Two rod antennas stand on the foam back of a small camera aeroplane, and each needs a firm seat. We fit 4,000 seats a year.

The antenna is 108 mm tall and weighs 9 g. It screws by hand onto an SMA bulkhead jack (1/4-36 thread). The jack comes up from below: its hexagon shoulder is 8 mm across flats and 2 mm thick, and 9.5 mm of thread rises above the shoulder. A 2 mm panel nut holds it, and the antenna wants nearly 6 mm of thread above that nut.

The nut's seat lies 7 mm above the floor of a recess in the foam. A 10.5 mm hole in that floor, on the jack's axis, lets its tail and lead through. The recess will be cut to suit your outline.

In cruise the air comes from ahead at 18 m/s and pushes the antenna with about 0.25 N, 54 mm above the seat. The aircraft spends its life in strong sun.

Foam can't hold a panel nut, so the seat has to turn a small clamped area into a wide glued one. I make it an upturned cup, open below, whose rim and sides are bonded into the recess.

The cup is 7 mm high, 20.5 mm long, and 17 mm wide in front and 21 mm behind. Its front corners have 8 mm radii toward the air. Drag gives only 0.25 x 54 = 13.5 N mm, which this footprint spreads easily.

The roof is 1.6 mm thick. With the 2 mm nut it leaves 9.5 - 1.6 - 2 = 5.9 mm of thread for the antenna. A 6.5 mm hole passes the 6.35 mm thread. The room inside clears the jack's hexagon, so the jack can be nutted up before the cup is glued in.

A six-sided collar under the roof keeps the jack from turning. With the round hole alone and 2 mm free all round the hexagon, only the nut's friction would resist the hand that screws the antenna on, and once the cup is glued in nobody can hold the hexagon. If it slipped, the jack would twist its lead. The collar is 8.2 mm across flats inside, 2 mm deep and 1 mm thick at the roof, and holds the hexagon all round after less than 3° of play. A firm twist of 0.3 N m presses on it near each of its six corners with about 300 / (6 x 2.1) = 24 N. The closed collar carries that as a pull of 24 N in its 1.9 mm² section, or 13 MPa, and ASA yields at about 45 MPa.

ASA stands sunlight without paint. The cup is injection moulded, with 1.6 mm walls all round and 2° of draft, on the collar too, so that it leaves a plain two-part tool.

The part in CadQuery (millimetres):

```python
"""Antenna base. Its seat is z = 0; the hole takes an SMA bulkhead jack."""

import math

import cadquery as cq

WALL = 1.6
ANTENNA_PLAN = [(8.5, -8.5, 8), (10.5, 12, 2)]
COLLAR_FLATS, COLLAR_T, COLLAR_DEEP = 8.2, 1, 2  # keeps the jack's hexagon from turning; sizes at the roof


def level(z):
    return cq.Workplane("XY", origin=(0, 0, z))


def antenna_plan(more=0.0):
    """Half an outline, completed by its mirror image; a third number is that corner's own radius."""
    (x0, y0, r0), (x1, y1, r1) = [
        (x + more, y + more * (1 if y > 0 else -1), max(r + more, 0.8)) for x, y, r in ANTENNA_PLAN
    ]
    return (
        cq.Sketch()
        .polygon([(x0, y0), (x1, y1), (-x1, y1), (-x0, y0), (x0, y0)])
        .vertices("<Y")
        .fillet(r0)
        .reset()
        .vertices(">Y")
        .fillet(r1)
        .reset()
    )


def hexagon(apothem, draft):
    """A drafted hexagon with corners on the x axis, hanging from the roof."""
    end = apothem - COLLAR_DEEP * math.tan(math.radians(draft))
    corner = math.cos(math.radians(30))
    return (
        level(-WALL)
        .polygon(6, 2 * apothem / corner)
        .workplane(offset=-COLLAR_DEEP)
        .polygon(6, 2 * end / corner)
        .loft(ruled=True)
    )


base = level(-7).placeSketch(antenna_plan()).extrude(7, taper=2)
base = base.cut(level(-7).placeSketch(antenna_plan(-WALL)).extrude(7 - WALL, taper=2))

# the collar, then its inside
base = base.union(hexagon(COLLAR_FLATS / 2 + COLLAR_T, 2))
base = base.cut(hexagon(COLLAR_FLATS / 2, -2))

result = base.faces(">Z").workplane(origin=(0, 0, 0)).hole(2 * 3.25)
```
